A technician lifts this cover with a fingernail to reach a USB Micro-B socket in the cheek of a home robot's head, and it must not get lost. From the middle of the socket's mouth, the head's skin is about 6 mm outward and its wall 3 mm thick. The opening reaches 6 mm up and down and 9.5 mm rearward. About 8.5 mm forward it ends at the edge of the front shell, which leans 14 degrees forward and has a tongue 1.2 thick and 2.5 long, 1.6 mm under the skin. The socket's board is screwed to the front ends of two 5 mm posts, 8 mm above and below, 3.5 mm inward and 2.85 mm rearward. Behind the board, 1.6 mm of each post is free before a rib ties it to the cheek. Nothing may enter the socket itself, and 3,000 are needed a year.

It has to flex, snap and hang on, all in one piece, so I mould it in thermoplastic elastomer. Its outside follows the skin, with a 0.3 mm gap round the edge.

Holding by a plug in the socket is ruled out. Instead, a round bead along the top and bottom edges catches 0.5 mm behind the wall. The beads are soft enough to strip out of the mould. The flat back closes the socket's mouth without entering it, and the front end is grooved for the shell's tongue.

At the rear a 6 mm wide notch lets the nail in under a 1.6 mm lip. The body is hollow from under that lip, so it bends as it is lifted.

A 1.2 mm square cord with a slack loop ends in an eye round the lower post, where the socket's board traps it.

CAD program (FreeCAD, mm):

```python
"""Port cover, drawn in the robot's frame: the middle of the socket's mouth lies at (-84.5, -8.5, 268), -x is outward, -y forward and +z up. Its front end is grooved for the front shell's tongue, its beads catch behind the wall, and its back shuts the socket's mouth. The socket's board traps its eye on the lower boss."""

import math
import FreeCAD as App
import Part
from FreeCAD import Vector

WALL = 3  # the head's shells
DRAFT = 0.75
LAP_H = 2.5
REBATE = 1.45
LEAN_Z = 280
SEAM = (-20, -14, 91, 170, 331, 247, 2.1, 3.8)
FACE_Y, FACE_LEAN = -80, 18
HEAD_FRONT = [SEAM, (-35, -5, 90.5, 171, 330.5, 247, 2.1, 3.8), (-52, 9, 90, 185, 330, 248, 2.5, 3.5), (-65, 12, 86, 216, 328, 253, 2.8, 3.4),
              (FACE_Y, FACE_LEAN, 79, 234, 325, 269, 3.2, 3.8), (FACE_Y, FACE_LEAN, 61, 245, 313, 279, 5, 5)]
HEAD_BACK = [SEAM, (7, -6, 90, 171, 330, 247, 2.1, 3.8), (47, 0, 81, 177, 324, 260, 2, 2.6), (75, 0, 63, 195, 307, 260, 2, 2.3),
             (88, 0, 34, 224, 287, 259, 2, 2), (88, 0, 4, 253, 261, 257, 2, 2)]
PIVOT_Z = 257
BALL_R = 87
BALL_BLEND = (12, 36)  # degrees below the pivot between which the cheeks run into the ball that forms the head's underside
PORT_Z, PORT_H, PORT_END = 268, 12, 1  # service port in the right cheek
USB_AT = (-84.5, -8.5)
USB_SHELL = (5, 2.5, 7.5)
USB_HOLES = (3.5, 8)
NAIL_NOTCH, NAIL_LIP = (1.5, 6), (3, 1.6)  # a nail lifts the cover here
PORT_GAP, BEAD_R, BEAD_CATCH, BEAD_L = 0.3, 1.3, 0.5, 5.5  # a bead on the cover's top and bottom edge catches behind the wall
COVER_HOLLOW, COVER_BACK = (2, 9), 1.2  # the cover is cored from under its lip: thickness and depth, and the wall behind
TETHER, TETHER_LOOP, TETHER_REACH = 1.2, 5, 8  # the cover's square cord, and the radius and reach of its slack loop
SMALL_BOSS = 5
PCB = 1.6
PLAY = 0.2
FAR = 110  # a distance that lies outside the skin


def sin(degrees):
    return math.sin(math.radians(degrees))


def cos(degrees):
    return math.cos(math.radians(degrees))


def tan(degrees):
    return math.tan(math.radians(degrees))


SEAM_POINT = Vector(0, SEAM[0], LEAN_Z)
SEAM_NORMAL = Vector(0, -cos(SEAM[1]), sin(SEAM[1]))
PIVOT = Vector(0, 0, PIVOT_Z)


def rib(x, z, tip, root, width, height):
    """A drafted rib, width by height at the level tip and thicker at the level root."""
    grow = 2 * abs(root - tip) * tan(DRAFT)
    corners = ((-1, -1), (1, -1), (1, 1), (-1, 1), (-1, -1))
    ends = [Part.makePolygon([Vector(x + i * (width + more) / 2, y, z + j * (height + more) / 2) for i, j in corners])
            for y, more in ((tip, 0), (root, grow))]
    return Part.makeLoft(ends, True)


def head_point(rows, t, turn):
    """The head's skin at t (0 at the seam, 1 at the face or nape) and turn (degrees round the y axis)."""
    n = len(rows) - 1
    weights = [math.comb(n, k) * t ** k * (1 - t) ** (n - k) for k in range(n + 1)]
    y, lean, half, bottom, top, mid, below, above = (sum(w * size for w, size in zip(weights, column)) for column in zip(*rows))
    full, high = (above, top - mid) if sin(turn) > 0 else (below, mid - bottom)
    reach = (abs(cos(turn)) ** full + abs(sin(turn)) ** full) ** (-1 / full)
    z = mid + high * reach * sin(turn)
    ray = Vector(half * reach * cos(turn), y + (z - LEAN_Z) * tan(lean), z) - PIVOT
    dip = math.degrees(math.asin(-ray.z / ray.Length)) + max(ray.y, 0) / 8  # the ball reaches higher at the nape
    share = min(max((dip - BALL_BLEND[0]) / (BALL_BLEND[1] - BALL_BLEND[0]), 0), 1)
    return PIVOT + ray * (1 + share * share * (3 - 2 * share) * (BALL_R / ray.Length - 1))


def head_ring(side, t):
    """Points round the head at t, each with the direction into the wall."""
    rows, ring = HEAD_BACK if side > 0 else HEAD_FRONT, []
    for turn in (k * 9 - 90 for k in range(40)):
        along = head_point(rows, t + 0.001, turn) - head_point(rows, t - 0.001, turn)
        around = head_point(rows, t, turn + 3) - head_point(rows, t, turn - 3)
        ring.append((head_point(rows, t, turn), around.cross(along).normalize() * side))
    return ring


def head_section(side, t, depth, plane=None):
    """The closed outline at t and depth; plane (a point and the normal) flattens it along y."""
    points = [point + inward * depth for point, inward in head_ring(side, t)]
    if plane:
        origin, normal = plane
        points = [p - Vector(0, (p - origin).dot(normal) / normal.y, 0) for p in points]
    curve = Part.BSplineCurve()
    curve.interpolate(Points=points, PeriodicFlag=True, Parameters=[float(k) for k in range(len(points) + 1)])
    return Part.Wire([curve.toShape()])


def head_skin(depth=0):
    """The rear part of the head as a solid, at depth under the skin. It runs a little past the seam."""
    end = (Vector(0, HEAD_BACK[-1][0] - depth, 0), Vector(0, -1, 0))
    past = head_section(1, -0.06, depth, (SEAM_POINT + SEAM_NORMAL * (6 + depth / 5), SEAM_NORMAL))
    sections = [past, *(head_section(1, k / 16, depth) for k in range(16)), head_section(1, 1, depth, end)]
    return Part.makeLoft(sections, True, False, False, 8)


def head_lap(outer, inner, height):
    outlines = [head_section(-1, 0, depth, (SEAM_POINT, SEAM_NORMAL)) for depth in (outer, inner)]
    return Part.makeFace(outlines, "Part::FaceMakerBullseye").extrude(Vector(0, height, 0))


def port_prism(gap):
    """The outline of the service port, drawn through the right cheek; it opens toward the seam."""
    start, end = SEAM[0] - 3, PORT_END - gap
    low, high = PORT_Z - PORT_H / 2 + gap, PORT_Z + PORT_H / 2 - gap
    corners = [(start, low - 0.3), (end, low), (end, high), (start, high + 0.3), (start, low - 0.3)]
    outline = Part.makePolygon([Vector(-FAR, y, z) for y, z in corners])
    prism = Part.Face(outline).extrude(Vector(FAR + USB_AT[0], 0, 0))
    rear = [e for e in prism.Edges if e.BoundBox.XLength > 1 and e.CenterOfMass.y > 0]
    return prism.makeFillet(3 - gap, rear)


USB_SCREWS = [(USB_AT[0] + USB_HOLES[0], PORT_Z + way * USB_HOLES[1]) for way in (-1, 1)]
USB_SEAT_Y = USB_AT[1] + USB_SHELL[1] / 2 + PCB
TETHER_Y = USB_SEAT_Y + PLAY


def nail_room():
    """What is hollow under the lip at the cover's rear end, and the core that reaches forward from there."""
    length, height = 2 * (NAIL_NOTCH[0] + NAIL_LIP[0]), NAIL_NOTCH[1] + 1
    room = Part.makeBox(20, length, height, Vector(USB_AT[0] - 10, PORT_END - length / 2, PORT_Z - height / 2))
    room = room.common(head_skin(NAIL_LIP[1]))
    mouth = PORT_END - NAIL_NOTCH[0] - NAIL_LIP[0]
    core = rib(USB_AT[0] - COVER_BACK - COVER_HOLLOW[0] / 2, PORT_Z, mouth - COVER_HOLLOW[1], mouth + 1, COVER_HOLLOW[0] - 0.2, NAIL_NOTCH[1])
    return room.fuse(core)


def port_bead(way, inside):
    """A round bead on the cover's top (way 1) or bottom edge, which lies against the inner edge of the port's wall."""
    edge, sunk = PORT_Z + way * PORT_H / 2, BEAD_R - BEAD_CATCH
    wall = []
    for y in (TETHER_Y, TETHER_Y - BEAD_L):
        line = Part.makeLine(Vector(-FAR, y, edge), Vector(0, y, edge))
        wall.append(min((v.Point for v in line.common(inside).Vertexes), key=lambda point: point.x))
    start, end = (point + Vector(math.sqrt(BEAD_R ** 2 - sunk ** 2), 0, -way * sunk) for point in wall)
    circle = Part.makeCircle(BEAD_R, start, Vector(0, 1, 0))
    return Part.Face(Part.Wire([circle])).extrude(end - start)


# the cover's body, which ends at the socket's mouth and short of the seam
inside = head_skin(WALL)
cover = port_prism(PORT_GAP).multiFuse([port_bead(1, inside), port_bead(-1, inside)])
cover = cover.common(head_skin())
low, high = PORT_Z - PORT_H, PORT_Z + PORT_H
seam_low, seam_high = (SEAM[0] + PORT_GAP / cos(SEAM[1]) + (z - LEAN_Z) * tan(SEAM[1]) for z in (low, high))
corners = [(seam_low, low), (FAR, low), (FAR, high), (seam_high, high), (seam_low, low)]
limits = Part.Face(Part.makePolygon([Vector(-FAR, y, z) for y, z in corners])).extrude(Vector(FAR + USB_AT[0], 0, 0))
cover = cover.common(limits)
cover = cover.cut(nail_room()).cut(head_lap(REBATE, WALL, LAP_H + PORT_GAP))

# the nail's notch
width = 2 * (NAIL_NOTCH[0] + PORT_GAP)
notch = Part.makeBox(10, width, NAIL_NOTCH[1], Vector(USB_AT[0] - 10, PORT_END - width / 2, PORT_Z - NAIL_NOTCH[1] / 2))
notch = notch.makeFillet(1, [e for e in notch.Edges if e.BoundBox.XLength > 1])
cover = cover.cut(notch)

# the tether, with its slack loop and its eye
(eye_x, eye_z), eye = USB_SCREWS[0], SMALL_BOSS / 2 + PLAY
middle = Vector(eye_x + TETHER_REACH, TETHER_Y, eye_z + TETHER_LOOP)
outer, inner = TETHER_LOOP + TETHER / 2, TETHER_LOOP - TETHER / 2
length = TETHER_REACH + USB_HOLES[0]
upper = Part.makePolygon([middle + Vector(x, 0, z) for x, z in ((0, inner), (-length, inner), (-length, outer), (0, outer))])
lower = Part.makePolygon([middle + Vector(x, 0, z) for x, z in ((0, -outer), (-TETHER_REACH, -outer), (-TETHER_REACH, -inner), (0, -inner))])
outer_bend = Part.Arc(middle + Vector(0, 0, outer), middle + Vector(outer, 0, 0), middle + Vector(0, 0, -outer)).toShape()
inner_bend = Part.Arc(middle + Vector(0, 0, -inner), middle + Vector(inner, 0, 0), middle + Vector(0, 0, inner)).toShape()
tether = Part.Face(Part.Wire([upper, outer_bend, lower, inner_bend])).extrude(Vector(0, TETHER, 0))
eye_at = Vector(eye_x, TETHER_Y, eye_z)
tether = tether.fuse(Part.makeCylinder(eye + 1, TETHER, eye_at, Vector(0, 1, 0)))
tether = tether.cut(Part.makeCylinder(eye, TETHER, eye_at, Vector(0, 1, 0)))

result = cover.fuse(tether).removeSplitter()
Part.show(result)
```
